Insulate one side of a stator slot from its coil. The slot belongs to a 200 V motor with twelve slots; a second, similar piece covers the far side and laps over this one on the slot's floor.

Take the near tooth's centreline as datum. Its flank runs parallel to it at 3 mm, from 24.8 to 33.5 mm from the motor's axis. At the inner end the tooth's shoe turns off for 2.4 mm, leaning 33° inward from square. At the outer end lies the slot's floor. The middle of the slot must stay free of wire for a winding needle, in a lane of 2.2 mm. The floor runs square to each tooth as far as this lane, and crosses it square to the slot's centreline. Iron corners have a 0.5 mm radius.

The stack is 49 mm long. Moulded end pieces leave 2.6 mm for the liner beyond each end and stop it there. Creepage from wire to iron must be at least 2.5 mm. Thermistors trip when the winding reaches 140 °C. The piece is slid in endways before winding with 0.6 mm wire.

The slot leaves little room, since every tenth of a millimetre of insulation costs copper. Polyester film of 0.25 mm is thin and tough enough to be slid along punched edges. I use PET, which is normally good for only 130 °C, so a heat run must show that the winding stays below that. It is formed hot over a rib, so that it keeps its folds and lies against the iron by itself, then trimmed.

The section follows the iron with 0.03 mm of play. A 2.3 mm flap covers nearly all of the shoe's underside, the middle part covers the flank, and the last part runs along the floor and across the needle's lane. There the second piece laps it by about 2.1 mm.

At 54 mm long it stands 2.5 mm out of each end of the stack. With the film's own thickness that makes 2.75 mm of creepage, and 0.1 mm of play remains at each end stop.

The part in OpenSCAD (millimetres):

```openscad
// Slot liner.

$fn = 96;

SLOTS = 12;
SHEET = 0.35;
SHEETS = 140;
STACK = SHEETS * SHEET;
TOOTH_W = 6;
SHOE_X = 24.8;
SHOE_SLOPE = 33;
YOKE_X = 33.5;
NEEDLE_LANE = 2.2;  // left free in the middle of each slot for the winding needle
// the slot liners stand out of the stack for 2.75 of creepage
LINER_T = 0.25;
LINER_R = 0.3;
LINER_OUT = 2.5;
LINER_FLAP = 2.3;
LINER_PLAY = 0.03;
LINER_L = STACK + 2 * LINER_OUT;
COIL_GAP = NEEDLE_LANE / 2 / cos(180 / SLOTS);

function polar(r, angle) = r * [cos(angle), sin(angle)];

// How far a line that leans by this angle moves sideways over the depth.
function lean(depth, angle) = depth * tan(angle);

// The same point on the other flank of the slot that follows the tooth on x.
function mirrored(p) =
    let (c = cos(360 / SLOTS), s = sin(360 / SLOTS))
    [p.x * c + p.y * s, p.x * s - p.y * c];

// The middle of the film on one flank of a tooth: from the flap under the shoe,
// along the slot's floor, and across the needle's lane.
function liner_points() =
    let (
        inset = LINER_PLAY + LINER_T / 2,
        x = SHOE_X + lean(inset, 45 - SHOE_SLOPE / 2),
        y = TOOTH_W / 2 + inset,
        yoke = YOKE_X - inset,
        lane = [yoke, lean(YOKE_X, 180 / SLOTS) - COIL_GAP - lean(inset, 90 / SLOTS)]
    )
    [[x, y] + polar(LINER_FLAP, 90 + SHOE_SLOPE), [x, y], [yoke, y], lane, mirrored(lane)];

function heading(a, b) = atan2(b.y - a.y, b.x - a.x);

// Arc round a left-hand bend at p, from heading a to heading b:
// radius r on the path itself, drawn at distance d outside it.
function bend(p, a, b, r, d) =
    let (
        centre = p + polar(r / cos((b - a) / 2), (a + b) / 2 + 90),
        steps = ceil((b - a) * $fn / 360)
    )
    [for (i = [0:steps]) centre + polar(r + d, a - 90 + (b - a) * i / steps)];

// One skin of the film, at distance d outside the path.
function skin(pts, r, d) =
    let (
        n = len(pts),
        h = [for (i = [0:n - 2]) heading(pts[i], pts[i + 1])]
    )
    [
        pts[0] + polar(d, h[0] - 90),
        for (i = [1:n - 2]) each bend(pts[i], h[i - 1], h[i], r, d),
        pts[n - 1] + polar(d, h[n - 2] - 90)
    ];

function reversed(v) = [for (i = [len(v) - 1:-1:0]) v[i]];

module film(pts) {
    r = LINER_R + LINER_T / 2;
    linear_extrude(height = LINER_L, center = true)
        polygon(concat(
            skin(pts, r, LINER_T / 2),
            reversed(skin(pts, r, -LINER_T / 2))
        ));
}

film(liner_points());
```
